- Purpose: press a 3 mm acrylic pane evenly onto two O-rings on a lamp housing, and guard the pane's face.
- All places are from the middle of the pane's lower edge; x right, z up, in mm.
- Pane outline: corners at (±54, 0), (±54, 35) and (±40, 46), with radii of 2, 3 and 5.
- Light comes from two chambers behind the pane, 30 mm across at (±33, 20). Round each, an O-ring lies behind the pane on a 34.5 circle.
- Open slots through pane and housing: 26 × 11 at (0, 28) and 26 × 8 at (0, 13), round-ended.
- M3 button-head screws, heads 5.7 across, at (±49.5, 4.5), (±49.5, 33.5), (±17.5, 4.5) and (±34, 41.5).
- The lamp faces forward in sewers and meets grit, sewage and knocks.
- One a lamp, 120 lamps a year.

Screw heads 5.7 mm across would load the acrylic in eight small spots and could crack it. A steel frame between heads and pane spreads that force, and takes the knocks.

The two light openings are 30 mm, the same as the chambers behind. Their edge lies 17.25 − 15 = 2.25 mm inside each O-ring's centre line, so steel backs the pane directly over the seal. A wider opening would leave the pane to carry the seal's push by bending.

The sheet is 1.9 mm thick 304 stainless, which needs no paint in sewage. Outline and slots match the pane, so no ledge gathers dirt there. The rims of the light openings do stand 1.9 mm proud of the pane, and grit can settle on their lower edges, so they are rinsed out when the lamp is cleaned. The screw holes are 3.4 mm, a normal clearance for M3.

Everything lies in one plane, so laser cutting finishes the shape; tumbling then takes off the burrs.

The model, in FreeCAD:

```python
"""Lamp bezel."""

import math

import FreeCAD as App
import Part
from FreeCAD import Vector

HULL_X = 49
COVER_T = 5
BODY_X = HULL_X + COVER_T
SHEET_T = 1.9
LAMP_H = 46
LAMP_SHOULDER = 34
LAMP_TOP_X = 40
CHAMBER_X = 33
CHAMBER_Z = 20
CHAMBER_D = 30
LAMP_VENTS = [(28, 26, 11), (13, 26, 8)]  # z, width, height
PANE_SCREWS = [(s * x, z) for x, z in ((49.5, 4.5), (49.5, 33.5), (17.5, 4.5), (34, 41.5)) for s in (-1, 1)]
UP = Vector(0, 0, 1)


def outline(corners):
    """A polygon whose corners are (u, v, radius)."""
    points = [Vector(u, v, 0) for u, v, radius in corners]
    arcs = []
    for i, (u, v, radius) in enumerate(corners):
        corner = points[i]
        back = (points[i - 1] - corner).normalize()
        ahead = (points[(i + 1) % len(points)] - corner).normalize()
        half_angle = back.getAngle(ahead) / 2
        setback = radius / math.tan(half_angle)
        middle = (back + ahead).normalize() * (radius / math.sin(half_angle) - radius)
        arcs.append((corner + back * setback, corner + middle, corner + ahead * setback))

    edges = []
    for i, (start, middle, end) in enumerate(arcs):
        edges.append(Part.Arc(start, middle, end).toShape())
        edges.append(Part.LineSegment(end, arcs[(i + 1) % len(arcs)][0]).toShape())
    return Part.Face(Part.Wire(edges))


def slot(z, width, height):
    """A level slot of the given overall size, centred on x = 0."""
    r = height / 2
    x = width / 2 - r
    return Part.Face(Part.Wire([
        Part.LineSegment(Vector(-x, z - r, 0), Vector(x, z - r, 0)).toShape(),
        Part.Arc(Vector(x, z - r, 0), Vector(x + r, z, 0), Vector(x, z + r, 0)).toShape(),
        Part.LineSegment(Vector(x, z + r, 0), Vector(-x, z + r, 0)).toShape(),
        Part.Arc(Vector(-x, z + r, 0), Vector(-x - r, z, 0), Vector(-x, z - r, 0)).toShape(),
    ]))


def lamp_face():
    """The lamp's outline with its two vents, on the XY plane: y is up."""
    half = [(BODY_X, 0, 2), (BODY_X, LAMP_SHOULDER + 1, 3), (LAMP_TOP_X, LAMP_H, 5)]
    face = outline(half + [(-x, z, r) for x, z, r in half[::-1]])
    return face.cut([slot(*vent) for vent in LAMP_VENTS]).Faces[0]


thickness = SHEET_T
screw_d = 3.4

sheet = lamp_face().extrude(UP * thickness)

holes = [(x, CHAMBER_Z, CHAMBER_D / 2) for x in (-CHAMBER_X, CHAMBER_X)]
holes += [(x, z, screw_d / 2) for x, z in PANE_SCREWS]
sheet = sheet.cut([Part.makeCylinder(r, thickness + 2, Vector(x, z, -1), UP) for x, z, r in holes])

result = sheet
Part.show(result)
```
